The drive-end shield of a finned, coolant-proof servo motor carries the motor on the machine and holds the front bearing. Stations run rearward from the flange face.
- Machine: IEC FF165, pilot 130 j6 x 3.5 mm; four M10 cap screws on 165 mm, driven from behind.
- Lip seal 52 x 7 mm at station 8; bearing 62 x 16 mm at 19. A shaft circlip between them must be reachable from the front.
- Bearing retainer behind: four M4 screws on a 74 mm circle.
- Stator housing at 45.5: 159 mm square, bore 140 mm x 7.3 deep, M8 threads at (70, 41.5) mm and every 90 degrees, 4 mm dowel at (-41.5, -70).
- Winding head: 93 mm inside, 126.4 mm outside, forward to station 14.5.
- A 1/16-27 NPT inspection plug on each side.
- Loads: 39.3 N m; 900 N across the shaft, 25 mm before the flange; 28 kg motor.
- 2,000 a year.

The bell hangs a 28 kg motor and seats a bearing that must stay tight when warm. Grey iron is stiff and grows nearly like the bearing's steel ring, so the ring needs no sleeve. Sand casting suits 2,000 a year and forms fins, corner reliefs and the winding room together, with 1 degree of draft outside. The groove floors are flatter than a barrel, so that the outer fins fill.

The bearing hub, 84 mm across, reaches back inside the winding head, which saves length. It ends 0.18 mm short of the bearing's rear face, so the retainer clamps the ring. A 46 mm bore in front of the bearing leaves room for circlip pliers.

The M8 heads, on 2 mm lock washers, sink 3.5 mm below the flange face. Seats of 17 mm behind the flange clear the M10 heads. The spigot carries an O-ring groove 137 mm across, which squeezes a 2 mm cord by a quarter.

The part in CadQuery (millimetres):

```python
"""Front bell."""

import math
import cadquery as cq

BELL_LENGTH = 45.5
HALF = 79.5  # axis to the fin tips and rail faces
GROOVES, GROOVE_PITCH, GROOVE_WIDTH = 9, 7.8, 5
GROOVE_OFFSETS = [GROOVE_PITCH * (k - GROOVES // 2) for k in range(GROOVES)]
SIDES = (0, 90, 180, 270)
TIE_OUT, TIE_SIDE = 70, 41.5  # the middle of a rail
FRONT_TIES = [(TIE_OUT, TIE_SIDE), (-TIE_SIDE, TIE_OUT), (-TIE_OUT, -TIE_SIDE), (TIE_SIDE, -TIE_OUT)]
FRONT_TIE_SEAT = 13.5
FRONT_TIE_BORE = 13.5
FRONT_DOWEL = (-TIE_SIDE, -TIE_OUT)
DOWEL_DEPTH = 8
DOWEL_LOOSE = 4.2
SPIGOT_D, SPIGOT_LENGTH, SPIGOT_BORE = 140, 7, 131
FRONT_SPIGOT_PLAY = 0.02  # it sets the bearings in line; the shrunk-in stator opens the front seat
O_RING_GROOVE_D = 137
O_RING_GROOVE_WIDTH = 2.65
O_RING_LAND = 1.85
LEAD_IN = 0.5
RETAINER_THREAD = 9
TAP_DRILL = {3: 2.5, 4: 3.3, 5: 4.2, 6: 5, 8: 6.8}
PITCH = {3: 0.5, 4: 0.7, 5: 0.8, 6: 1, 8: 1.25}
CLEARANCE = {3: 3.4, 4: 4.5, 5: 5.5, 6: 6.6, 8: 9}
FLANGE_WIDTH, FLANGE_THICKNESS, FLANGE_CORNER_R = 160.6, 15, 31.75
BOLT_CIRCLE, BOLT_HOLE = 165, 12
BOLT_SEAT_D = 17  # cleared flush with the flange's back, for the head of an M10 cap screw to ISO 4762
PILOT_D, PILOT_HEIGHT = 130, 3.5
DISH_D, DISH_DEPTH = 101, 1.5  # the shallow dish inside the pilot ring
BELL_DRAFT = 1
BELL_RAIL, BELL_RELIEF_R, BELL_BLEND = 48.5, 13, 1.5
BELL_GROOVE_END, BELL_GROOVE_END_WIDTH, BELL_GROOVE_DEPTH = 15.5, 3.4, 3.5
BELL_FLOOR_R = 400  # the grooves' floor is flatter than the barrel, so that the outer fins fill and the sand between them stands
BELL_FIN_END, BELL_FIN_NOSE_R, BELL_GROOVE_R, BELL_FIN_R = 44, 1.7, 0.8, 0.8
BELL_WALL_AT, BELL_HUB_D, BELL_RIB, BELL_RIB_TOP = 7.5, 84, 6, 10.5
SEAL_D, SEAL_WIDTH, SEAL_AT = 52, 7, 8
CIRCLIP_BORE = 46  # room for the circlip and its pliers
FRONT_BEARING, FRONT_BEARING_AT = (30, 62, 16), 19  # 6206
FRONT_BEARING_END = FRONT_BEARING_AT + FRONT_BEARING[2]
FRONT_HUB_END = FRONT_BEARING_END - 0.18  # the outer ring stands proud at its least width to ISO 492, so that the retainer nips it
RETAINER_BORE = 54
RETAINER_CIRCLE = 74
PLUG_AT = 28
PLUG_D = 7.9
PLUG_LENGTH = 10
PLUG_DRILL, PLUG_HOLE_DEPTH, PLUG_SPOT_D, PLUG_SPOT_DEPTH = 6.2, 18, 9.5, 3.8  # tap drill to ASME B1.20.1; depths from the flange's edge
PLUG_THREAD_DEPTH = PLUG_LENGTH + 1.5  # the taper tap stops at gauge depth, so that the plug wedges above the plain hole
AXIS_HEIGHT = FLANGE_WIDTH / 2


def tan(degrees):
    return math.tan(math.radians(degrees))


def polar(radius, degrees):
    return radius * math.cos(math.radians(degrees)), radius * math.sin(math.radians(degrees))


def turned(points):
    """A round piece, from its half section through points (radius, z)."""
    return cq.Workplane("XZ").polyline(points).close().revolve(360, (0, 0, 0), (0, 1, 0))


def turned_to_side(piece, angle):
    return piece.rotate((0, 0, 0), (0, 0, 1), angle)


def rounded_square(width, radius):
    return cq.Sketch().rect(width, width).vertices().fillet(radius)


def blind_hole(d, depth, tap_depth=0):
    """A blind hole from z = 0 down, with the drill's point; a thread is drawn at its major diameter."""
    r = (TAP_DRILL[d] if tap_depth else d) / 2
    mouth = [(d / 2, 0), (d / 2, -tap_depth), (r, -tap_depth)] if tap_depth else [(r, 0)]
    return turned([(0, 0), *mouth, (r, -depth), (0, -depth - r / tan(59))])


def tapped_hole(d, tap_depth):
    """The drill goes three pitches deeper than the thread."""
    return blind_hole(d, tap_depth + 3 * PITCH[d], tap_depth)


def spigot_points():
    """The outside of the spigot with its O-ring groove, from the joint face to the tip."""
    r, groove = (SPIGOT_D - FRONT_SPIGOT_PLAY) / 2, O_RING_GROOVE_D / 2
    steps = [(r, 0), (r, O_RING_LAND), (groove, O_RING_LAND), (groove, O_RING_LAND + O_RING_GROOVE_WIDTH),
             (r, O_RING_LAND + O_RING_GROOVE_WIDTH), (r, SPIGOT_LENGTH - LEAD_IN), (r - LEAD_IN, SPIGOT_LENGTH)]
    return [(radius, BELL_LENGTH + z) for radius, z in steps]


def bell_relief():
    """The corner behind a mounting hole, blended into the flange."""
    return (
        cq.Workplane("XY", origin=(BELL_RAIL + 30, BELL_RAIL + 30, FLANGE_THICKNESS))
        .placeSketch(rounded_square(60, BELL_RELIEF_R))
        .extrude(BELL_LENGTH, taper=-BELL_DRAFT)
        .faces("<Z").edges().fillet(BELL_BLEND)
    )


def bell_grooves():
    """The grooves of one side: they narrow to round ends at the flange, and the fins end in round noses short of the joint."""
    end, nose, past = BELL_GROOVE_END_WIDTH / 2, BELL_FIN_NOSE_R, BELL_LENGTH + 8
    start, stop = BELL_GROOVE_END + end, BELL_FIN_END - nose
    lean = math.atan2(GROOVE_PITCH / 2, stop - start) - math.asin((end + nose) / math.hypot(GROOVE_PITCH / 2, stop - start))
    c, s = math.cos(lean), math.sin(lean)
    mouth = GROOVE_OFFSETS[-1] + end / c + (past - start) * s / c  # along a rail

    outline = cq.Workplane("YZ", origin=(FLANGE_WIDTH / 2 + 2, 0, 0)).moveTo(-mouth, past)
    for y in GROOVE_OFFSETS:
        outline = (
            outline.lineTo(y - end * c, start - end * s)
            .threePointArc((y, BELL_GROOVE_END), (y + end * c, start - end * s))
        )
        if y < GROOVE_OFFSETS[-1]:
            fin = y + GROOVE_PITCH / 2
            outline = (
                outline.lineTo(fin - nose * c, stop + nose * s)
                .threePointArc((fin, BELL_FIN_END), (fin + nose * c, stop + nose * s))
            )
    grooves = outline.lineTo(mouth, past).close().extrude(-20)

    floor = (
        cq.Workplane(obj=cq.Solid.makeCone(BELL_FLOOR_R, BELL_FLOOR_R - 2 * past * tan(BELL_DRAFT), 2 * past))
        .rotate((0, 0, 0), (0, 0, 1), 180)  # the seam away from the grooves
        .translate((FLANGE_WIDTH / 2 - BELL_GROOVE_DEPTH - BELL_FLOOR_R, 0, 0))
    )
    return grooves.cut(floor).faces("%CONE").edges("not >Z").fillet(BELL_GROOVE_R)


def bell_outside():
    """Flange, rails and fins as cast, drafted from the flange face."""
    relief, grooves = bell_relief(), bell_grooves()
    bell = (
        cq.Workplane("XY")
        .placeSketch(rounded_square(FLANGE_WIDTH, FLANGE_CORNER_R))
        .extrude(BELL_LENGTH, taper=BELL_DRAFT)
    )
    for side in SIDES:
        bell = bell.cut(turned_to_side(relief, side)).cut(turned_to_side(grooves, side))

    def out(shape):
        return sorted((abs(shape.Center().x), abs(shape.Center().y)))

    return (
        bell.faces("%PLANE").filter(lambda face: out(face)[1] > HALF - 0.5)
        .edges().filter(lambda edge: out(edge)[0] < GROOVE_OFFSETS[-1] + GROOVE_WIDTH and 1 < edge.Center().z < BELL_LENGTH - 0.1)
        .fillet(BELL_FIN_R)
    )


def bell_room():
    """The cast room for the winding head, round the bearing hub and between six ribs."""
    rim, hub, top = SPIGOT_BORE / 2, BELL_HUB_D / 2, BELL_LENGTH + SPIGOT_LENGTH + 5
    room = turned([
        (0, top), (0, FRONT_HUB_END), (hub, FRONT_HUB_END),
        (hub + (FRONT_HUB_END - BELL_WALL_AT) * tan(2), BELL_WALL_AT),
        (rim - (BELL_LENGTH - BELL_WALL_AT) * tan(1.5), BELL_WALL_AT), (rim + (top - BELL_LENGTH) * tan(1.5), top),
    ]).faces("<Z").edges().fillet(3)
    height = BELL_RIB_TOP - BELL_WALL_AT + 1
    flare = 2 * height * tan(3)
    ribs = (
        cq.Workplane("XY", origin=(0, 0, BELL_RIB_TOP - height))
        .polarArray((rim + hub) / 2, 15, 360, 6)
        .rect(rim - hub + 4 + flare, BELL_RIB + flare)
        .extrude(height, taper=3)
    )
    return room.cut(ribs)


def plug_hole():
    """Spot-faced through the fins and tapped part of the way."""
    spot, thread, drilled = PLUG_SPOT_D / 2, PLUG_D / 2, PLUG_DRILL / 2
    return turned([(0, 0), (spot, 0), (spot, -PLUG_SPOT_DEPTH), (thread, -PLUG_SPOT_DEPTH - (spot - thread) / tan(59)), (thread, -PLUG_THREAD_DEPTH),
                   (drilled, -PLUG_THREAD_DEPTH), (drilled, -PLUG_HOLE_DEPTH), (0, -PLUG_HOLE_DEPTH)])


BELL_BORE = [(SEAL_D / 2 + LEAD_IN, -PILOT_HEIGHT + DISH_DEPTH), (SEAL_D / 2, -PILOT_HEIGHT + DISH_DEPTH + 1), (SEAL_D / 2, SEAL_AT + SEAL_WIDTH),
             (CIRCLIP_BORE / 2, SEAL_AT + SEAL_WIDTH), (CIRCLIP_BORE / 2, FRONT_BEARING_AT - 1), (RETAINER_BORE / 2, FRONT_BEARING_AT - 1),
             (RETAINER_BORE / 2, FRONT_BEARING_AT), (FRONT_BEARING[1] / 2, FRONT_BEARING_AT), (FRONT_BEARING[1] / 2, FRONT_HUB_END - LEAD_IN),
             (FRONT_BEARING[1] / 2 + LEAD_IN, FRONT_HUB_END)]
PILOT = [(PILOT_D / 2, 0), (PILOT_D / 2, LEAD_IN - PILOT_HEIGHT), (PILOT_D / 2 - LEAD_IN, -PILOT_HEIGHT), (DISH_D / 2, -PILOT_HEIGHT),
         (DISH_D / 2 - 2 * DISH_DEPTH, DISH_DEPTH - PILOT_HEIGHT)]
BOLT_HOLES = [polar(BOLT_CIRCLE / 2, side + 45) for side in SIDES]
RETAINER_HOLES = [polar(RETAINER_CIRCLE / 2, side + 45) for side in SIDES]

bell = (
    bell_outside()
    .union(turned([(0, 0), *PILOT, (0, PILOT[-1][1])]))
    .union(turned([(0, BELL_LENGTH), *spigot_points(), (0, BELL_LENGTH + SPIGOT_LENGTH)]))
    .cut(bell_room())
    .cut(turned([(0, BELL_BORE[0][1]), *BELL_BORE, (0, FRONT_HUB_END)]))
)

flange_face = cq.Workplane("XY")
joint_face = cq.Workplane("XY", origin=(0, 0, BELL_LENGTH))
bell = (
    bell
    .cut(flange_face.pushPoints(BOLT_HOLES).circle(BOLT_HOLE / 2).extrude(FLANGE_THICKNESS + 1))
    .cut(joint_face.pushPoints(BOLT_HOLES).circle(BOLT_SEAT_D / 2).extrude(FLANGE_THICKNESS - BELL_LENGTH))
    .cut(flange_face.pushPoints(FRONT_TIES).circle(CLEARANCE[8] / 2).extrude(BELL_LENGTH + 1))
    .cut(flange_face.pushPoints(FRONT_TIES).circle(FRONT_TIE_BORE / 2).extrude(FRONT_TIE_SEAT))
)

retainer_hole = tapped_hole(4, RETAINER_THREAD)
for x, y in RETAINER_HOLES:
    bell = bell.cut(retainer_hole.translate((x, y, FRONT_HUB_END)))

bell = bell.cut(blind_hole(DOWEL_LOOSE, DOWEL_DEPTH).translate((*FRONT_DOWEL, BELL_LENGTH)))

side_plug = plug_hole().rotate((0, 0, 0), (0, 1, 0), 90).translate((AXIS_HEIGHT, 0, PLUG_AT))
for side in SIDES:
    bell = bell.cut(turned_to_side(side_plug, side))

result = bell
```
